This part closes the back of an angle gauge's reading head and houses two CR2032 cells (20 x 3.2 mm), changed under a rear cover; 20,000 a year. From the head's middle, with z = 0 at the neighbouring bar's face, it fits a front housing 49.2 x 30.2 mm inside, backs a board at z = 2.1 with 2 mm screw holes at (±21.6, 12.1) and (±21.6, -10.9), and clears a tab at z = -4 and the bar's edge at y = -13.7. The board carries a 5 mm wide contact strip between the cells and, at x = ±22.6, upright side contacts 17 mm long that must not lean outward; the tab has 3.2 mm studs, 3.8 mm high, at (±21.6, 12.7) that may place it along x only, and magnets at (0, 9.5) and (0, -10.3) to draw it down and toward the bar. The cover, 1.5 mm thick, hooks under the floor by two tongues 3.4 mm wide at x = ±16.4, which reach y = -12, and is held by one M1.6 screw at (0, 3.7).

I make a tray of 48.5 x 29.5 mm that laps inside the front housing, so dust has only narrow gaps to enter by. It is ABS, injection-moulded, with a 1.5 mm floor at z = -3.8, just clear of the tab.

Two wells of 20.3 mm, 23.8 mm apart, open to the back. An inner ledge 1.3 mm wide keeps the cells off the board, and the wells' rims support it. Bays in the walls admit the side contacts, and sloping ribs stop them leaning.

Four long screws sit in deep 3.4 mm counterbores. The upper two open outward as slots: the studs have 0.1 mm a side along x and run free across. Cups for two 6 x 3 mm magnets, 1 mm further from the bar than the tab's, end flush with the back.

A recess through the floor takes a flush cover, with 0.2 mm all round, and a 2.6 mm hole holds a brass insert for its screw.

The model, in FreeCAD:

```python
"""Rear case."""

from math import radians, tan

import FreeCAD as App
import Part
from FreeCAD import Vector

DRAFT, FINE_DRAFT = 1, 0.5
PLAY = 0.2  # a side, where mouldings run
FIT = 0.1  # a side, where mouldings locate
CLEAR_D = 2
BOSS_D = 3.6
SINK_D = 3.4
MAGNET_D = 6
HEAD_MAGNET_H = 3
MAGNET_PITCH = 19.8
BAR_W = 22
BAR_EDGE = 0.8
BAR_DRAFT = 3
SEAM_Z = -4  # the tab's face
WALL = 1.5
RIB = 1
HEAD_Y = 24.7
HEAD_L = 52
HEAD_W = 33
HEAD_TOP = 8.6
RECESS = 0.6
WINDOW_Y = 0.6
THIN_WALL = 1.2
CEILING_Z = HEAD_TOP - RECESS - THIN_WALL
LEDGE_Y = BAR_W / 2 - HEAD_Y
CASE_SCREW_X, CASE_SCREW_Y = 21.6, 11.5
CASE_SCREWS = [(i * CASE_SCREW_X, WINDOW_Y + j * CASE_SCREW_Y) for j in (1, -1) for i in (1, -1)]
MAGNETS = [(0, WINDOW_Y + j * MAGNET_PITCH / 2) for j in (1, -1)]
PANE_T = 1
GUIDE_T = 1.3
GUIDE_GAP = 0.3
FILM_T = 0.1
LCD_Z = CEILING_Z - 2 * PANE_T
GUIDE_Z = LCD_Z - GUIDE_GAP - GUIDE_T
BOARD_T = 1
BOARD_TOP = GUIDE_Z - FILM_T
BOARD_Z = BOARD_TOP - BOARD_T
WELL_X, WELL_D, WELL_H, WELL_WALL, WELL_LEDGE = 11.9, 20.3, 3.5, 1.6, 1.3  # for CR2032
BACK_Z = SEAM_Z + PLAY
CELL_Z = BACK_Z + WALL
TRAY_L, TRAY_W, TRAY_R, TRAY_TOP = 48.5, 29.5, 1.5, CELL_Z + WELL_H
CASE_SEAT_Z, POST_W = 0.6, 5.4
BAY_X, BAY_W, LIP_BAY_W, SHUT_OFF, BACKING_SLOPE = 20.4, 17.6, 7, 3, 8  # room for a side contact
COVER_D, COVER_WAIST, COVER_SCREW_Y = 21.4, 11.2, 3.1
EAR_Y = -11.5
TONGUE_X = 16.4
TONGUE_W = 3.4
TONGUE_L = 1.1
TONGUE_GAP = 0.7
TONGUE_BAY_L = 8
INSERT_D = 2.6
MINUS_W = 5
PLUS_BEND = 6
FOOT_W = 1.8
LEG_Y = 7.6
PLUS_HEEL = LEG_Y + FOOT_W / 2


def inset(height, taper):
    return height * tan(radians(taper))


def block(x, y, length, width, bottom, top):
    """An upright box, centred on x and y."""
    return Part.makeBox(length, width, top - bottom, Vector(x - length / 2, y - width / 2, bottom))


def rectangle(x, y, length, width, z, r=0):
    """A wire, centred on x and y, with corners of radius r."""
    if not r:
        a, b = length / 2, width / 2
        return Part.makePolygon(
            [Vector(x + i * a, y + j * b, z) for i, j in ((1, 1), (-1, 1), (-1, -1), (1, -1), (1, 1))]
        )
    a, b = length / 2 - r, width / 2 - r
    arcs = [
        Part.makeCircle(r, Vector(x + i * a, y + j * b, z), Vector(0, 0, 1), start, start + 90)
        for i, j, start in ((1, 1, 0), (-1, 1, 90), (-1, -1, 180), (1, -1, 270))
    ]
    edges = []
    for arc, following in zip(arcs, arcs[1:] + arcs[:1]):
        edges += [arc, Part.makeLine(arc.Vertexes[-1].Point, following.Vertexes[0].Point)]
    return Part.Wire(edges)


def drafted(x, y, length, width, start, end, taper, r=0):
    """A block that narrows by the taper from start to end."""
    d = inset(abs(end - start), taper)
    return Part.makeLoft(
        [
            rectangle(x, y, length, width, start, r),
            rectangle(x, y, length - 2 * d, width - 2 * d, end, r - d if r else 0),
        ],
        True,
        True,
    )


def pair(shape):
    """The shape and its twin, half a turn about the window's centre."""
    return [shape, shape.rotated(Vector(0, WINDOW_Y, 0), Vector(0, 0, 1), 180)]


def cover(gap=0):
    """Two lobes, each with an ear that carries a tongue."""
    ear_l = COVER_D / 2
    lobes = pair(Part.makeCylinder(COVER_D / 2 + gap, WALL, Vector(-WELL_X, WINDOW_Y, BACK_Z)))
    waist = block(0, WINDOW_Y, 2 * WELL_X, COVER_WAIST + 2 * gap, BACK_Z, CELL_Z)
    body = waist.fuse(lobes).removeSplitter()
    body = body.makeFillet(1 - gap, [e for e in body.Edges if e.BoundBox.ZLength > WALL / 2])
    ears = [
        block(i * TONGUE_X, WINDOW_Y + EAR_Y - gap + ear_l / 2, TONGUE_W + 2 * (FIT + gap), ear_l, BACK_Z, CELL_Z)
        for i in (1, -1)
    ]
    return body.fuse(ears).removeSplitter()


def rebate(gap=0):
    """The room that the bar takes under the head's edge."""
    y, back = LEDGE_Y + gap, tan(radians(BAR_DRAFT))
    points = [(-HEAD_W, SEAM_Z), (y, SEAM_Z), (y - (PLAY - SEAM_Z) * back, PLAY), (-HEAD_W, PLAY), (-HEAD_W, SEAM_Z)]
    profile = Part.makePolygon([Vector(-HEAD_L, py, pz) for py, pz in points])
    room = Part.Face(profile).extrude(Vector(2 * HEAD_L, 0, 0))
    edge = [e for e in room.Edges if all(v.Z > 0 and v.Y > -HEAD_W / 2 for v in e.Vertexes)]
    return room.makeFillet(BAR_EDGE, edge)


def bays():
    """The openings in the cell wells' walls: for the side contacts, their lips, and the cover's tongues."""
    length = TRAY_L / 2 - THIN_WALL - BAY_X
    room = []
    for x, y, size in ((BAY_X + length / 2, 0, (length + PLAY, BAY_W)), (TRAY_L / 2, 0, (2 * length, LIP_BAY_W)),
                       (TONGUE_X, EAR_Y - TONGUE_L - TONGUE_GAP + TONGUE_BAY_L / 2, (TONGUE_W + THIN_WALL, TONGUE_BAY_L))):
        for i in (1, -1):
            room.append(drafted(i * x, WINDOW_Y + y, *size, BOARD_Z, CELL_Z - FIT, SHUT_OFF))
    return room


# A tray inside the front case's rim, screwed down on the board
wall_y = LEDGE_Y + PLAY + THIN_WALL
posts = [drafted(x, y, POST_W, POST_W, TRAY_TOP, CELL_Z, -DRAFT, RIB) for x, y in CASE_SCREWS]
pocket = drafted(
    0,
    (wall_y + TRAY_W / 2 - THIN_WALL) / 2,
    TRAY_L - 2 * THIN_WALL,
    TRAY_W / 2 - THIN_WALL - wall_y,
    TRAY_TOP,
    CELL_Z,
    DRAFT,
).cut(posts)
case = drafted(0, 0, TRAY_L, TRAY_W, TRAY_TOP, BACK_Z, DRAFT, TRAY_R).cut(pocket)

# Wells for CR2032 cells: their rims back the board
rim_r, rim_h = WELL_D / 2 + WELL_WALL, BOARD_Z - CELL_Z
rim = Part.makeCone(rim_r, rim_r - inset(rim_h, DRAFT), rim_h, Vector(WELL_X, WINDOW_Y, CELL_Z))
rim = rim.common(block(0, 0, 2 * (BAY_X + RIB), TRAY_W, CELL_Z, BOARD_Z))
web = drafted(0, WINDOW_Y, BOSS_D, COVER_WAIST, CELL_Z, BOARD_Z, DRAFT)
bosses = [Part.makeCylinder(BOSS_D / 2 + PLAY, BOARD_Z - TRAY_TOP, Vector(x, y, TRAY_TOP)) for x, y in CASE_SCREWS]
cups = drafted(
    0,
    0,
    MAGNET_D + 2 * THIN_WALL,
    TRAY_W - THIN_WALL,  # cups for the magnets
    CELL_Z,
    BACK_Z + HEAD_MAGNET_H + THIN_WALL,
    DRAFT,
)
case = case.fuse(pair(rim) + [web, cups] + bosses).removeSplitter()

well_h = TRAY_TOP - BACK_Z
well = Part.makeCone(WELL_D / 2 + inset(well_h, DRAFT), WELL_D / 2, well_h, Vector(WELL_X, WINDOW_Y, BACK_Z))
ledge = Part.makeCylinder(WELL_D / 2 - WELL_LEDGE, BOARD_Z - TRAY_TOP, Vector(WELL_X, WINDOW_Y, TRAY_TOP))
case = case.cut(pair(well))
case = case.cut(pair(ledge))
case = case.cut(
    block(0, WINDOW_Y, 2 * WELL_X, MINUS_W + WALL, TRAY_TOP, BOARD_Z)  # clears the negative contact and its solder
)
case = case.cut(rebate(PLAY))
case = case.cut(bays())

# Sloping ribs back the side contacts' roots, so that they cannot lean away from the cells
x, run = TRAY_L / 2 - THIN_WALL + FIT, (TRAY_TOP - CELL_Z + FIT) * tan(radians(BACKING_SLOPE))
y = WINDOW_Y + PLUS_HEEL + RIB
profile = Part.makePolygon(
    [
        Vector(x, y, TRAY_TOP),
        Vector(x - run, y, CELL_Z - FIT),
        Vector(x, y, CELL_Z - FIT),
        Vector(x, y, TRAY_TOP),
    ]
)
backing = Part.Face(profile).extrude(Vector(0, -(PLUS_HEEL + RIB - PLUS_BEND), 0))
case = case.fuse(pair(backing)).removeSplitter()
case = case.cut(cover(PLAY))

# The magnets lie flush with the back
magnet_r = MAGNET_D / 2 + FIT
case = case.cut(
    [
        Part.makeCone(magnet_r, magnet_r - inset(HEAD_MAGNET_H, FINE_DRAFT), HEAD_MAGNET_H, Vector(x, y, BACK_Z))
        for x, y in MAGNETS
    ]
)
case = case.cut(
    Part.makeCylinder(INSERT_D / 2, BOARD_Z - BACK_Z, Vector(0, WINDOW_Y + COVER_SCREW_Y, BACK_Z))
)
sink_h = CASE_SEAT_Z - BACK_Z
sink_r = SINK_D / 2
seat_r = sink_r - inset(sink_h, FINE_DRAFT)
sinks = [Part.makeCone(sink_r, seat_r, sink_h, Vector(x, y, BACK_Z)) for x, y in CASE_SCREWS[2:]]
for x, y in CASE_SCREWS[:2]:
    # slots for the tab's studs, open to the tray's edge
    wires = []
    for r, z in ((sink_r, BACK_Z), (seat_r, CASE_SEAT_Z)):
        end = Part.makeCircle(r, Vector(x, y, z), Vector(0, 0, 1), 180, 360)
        sides = Part.makePolygon(
            [
                Vector(x + r, y, z),
                Vector(x + r, y + SINK_D, z),
                Vector(x - r, y + SINK_D, z),
                Vector(x - r, y, z),
            ]
        )
        wires.append(Part.Wire([end] + sides.Edges))
    sinks.append(Part.makeLoft(wires, True, True))
case = case.cut(sinks)
case = case.cut(
    [Part.makeCylinder(CLEAR_D / 2, BOARD_Z - BACK_Z, Vector(x, y, BACK_Z)) for x, y in CASE_SCREWS]
)

result = case.removeSplitter()
Part.show(result)
```
